A carriage with a tall mast travels along the back of a 1,200 mm long robot table. Please design the beam that guides it, hidden below the deck.

Take the beam's left end as datum, flush with the table. Five 30 mm wide members cross above it, their undersides in one plane, at 15, 420, 660, 930 and 1,185 mm. Each has two M5 screws coming down, 45 mm apart across the beam.

A 20 mm profile rail, 1,130 mm long with M5 holes every 60 mm, mounts on the beam's vertical rear face. Its carriages are 44 mm high. A motor plate hangs under the left end, and cable saddles go wherever they're needed.

The moving load is 70 N, with a 10 N m overhang that twists the beam. Both ends can be touched. One per machine, 20 a year.

Nearly every face takes fixings, some placed only at assembly, so a slotted profile beats a drilled tube. I lay a 45 × 90 mm profile flat. The two slots in its top are 45 mm apart and match the screws from above. They turn the 10 N m overhang into 10 / 0.045 = 222 N at a screw.

The rear face is 45 mm high, enough to back the 44 mm carriages, and its middle slot takes the rail's screws at any pitch.

Bending is no concern. In the longest gap, 405 mm, the load gives 70 × 405³ / (48 × 69,000 × 270,000), under 0.01 mm.

The beam is 6063-T6, sawn to 1,200 mm and anodised, with no drilled holes. The ends stay open, and the piece is too long to tumble, so their edges get a 0.3 mm chamfer by hand, inside and out.

CAD program (CadQuery, mm):

```python
"""X beam, drawn standing on its left end: z runs along the beam from there, x points down and y to the rear."""

import math
import cadquery as cq

TABLE_L = 1200
SLOT_10 = dict(mouth=10.2, lip=4.5, room=20.2, side=10.4, floor=10, depth=15.5)
CORE_D, SKIN, DIE_R = 6.8, 2.2, 0.4  # the core is the tap size of M8
BEAM_VOID = 7.6
BEAM_VOID_AT = 16.6
BEAM_R = 3
BEAM_W, BEAM_H = 45, 90  # 45 series profile, slot 10
DEBURR = 0.3
BOTH = (-1, 1)


def slot_points(size, mouth, lip, room, side, floor, depth):
    """A T-slot in the +x face of a square of that size."""
    face = size / 2
    half = [
        (face + 1, mouth / 2),
        (face - lip, mouth / 2),
        (face - lip, room / 2),
        (face - side, room / 2),
        (face - depth, floor / 2),
    ]
    return half + [(x, -y) for x, y in half[::-1]]


def slot_corners(size, mouth, lip, room, **_):
    """The sharp corners of that slot: at its mouth and behind its lips."""
    face = size / 2
    half = [(face, mouth / 2), (face - lip, mouth / 2), (face - lip, room / 2)]
    return half + [(x, -y) for x, y in half]


def spun(points, angle, shift=(0, 0)):
    c, s = math.cos(math.radians(angle)), math.sin(math.radians(angle))
    return [(shift[0] + x * c - y * s, shift[1] + x * s + y * c) for x, y in points]


def beam_section():
    """45 x 90 with six slots and two cores, at full length."""
    core, web = BEAM_W / 2 - SLOT_10["depth"], SKIN * math.sqrt(2)
    flank = SLOT_10["room"] / 2 + SKIN
    body = cq.Workplane("XY").rect(BEAM_W, BEAM_H).extrude(TABLE_L).edges("|Z").fillet(BEAM_R)

    sharp = []
    for s in BOTH:
        middle = (0, s * BEAM_W / 2)
        for angle in (0, 180, s * 90):
            points = spun(slot_points(BEAM_W, **SLOT_10), angle, middle)
            body = body.cut(cq.Workplane("XY").polyline(points).close().extrude(TABLE_L))
            sharp += spun(slot_corners(BEAM_W, **SLOT_10), angle, middle)

    # Rounds the sharp corners of the slots, as the die has them.
    body = (
        body.edges("|Z")
        .filter(lambda e: any(math.hypot(e.Center().x - x, e.Center().y - y) < 1e-3 for x, y in sharp))
        .fillet(DIE_R)
    )

    cores = cq.Workplane("XY").pushPoints([(0, s * BEAM_W / 2) for s in BOTH]).circle(CORE_D / 2).extrude(TABLE_L)
    voids = (
        cq.Workplane("XY")
        .rarray(2 * BEAM_VOID_AT, 2 * BEAM_VOID_AT + BEAM_W, 2, 2)
        .rect(BEAM_VOID, BEAM_VOID)
        .extrude(TABLE_L)
        .edges("|Z")
        .fillet(DIE_R)
    )

    slant = BEAM_W / 2 - SLOT_10["side"] - SLOT_10["room"] / 2 - web
    quarter = [
        (BEAM_W / 2 - SKIN, BEAM_W / 2 - flank),
        (flank + slant, BEAM_W / 2 - flank),
        (core + slant, BEAM_W / 2 - core),
    ]
    half = quarter + [(-x, y) for x, y in quarter[::-1]]
    centre = (
        cq.Workplane("XY")
        .polyline(half + spun(half, 180))
        .close()
        .extrude(TABLE_L)
        .faces("<X or >X")
        .edges("|Z")
        .fillet(DIE_R)
    )
    return body.cut(cores).cut(voids).cut(centre)


beam = beam_section().faces("|Z").edges().chamfer(DEBURR)

result = beam
```
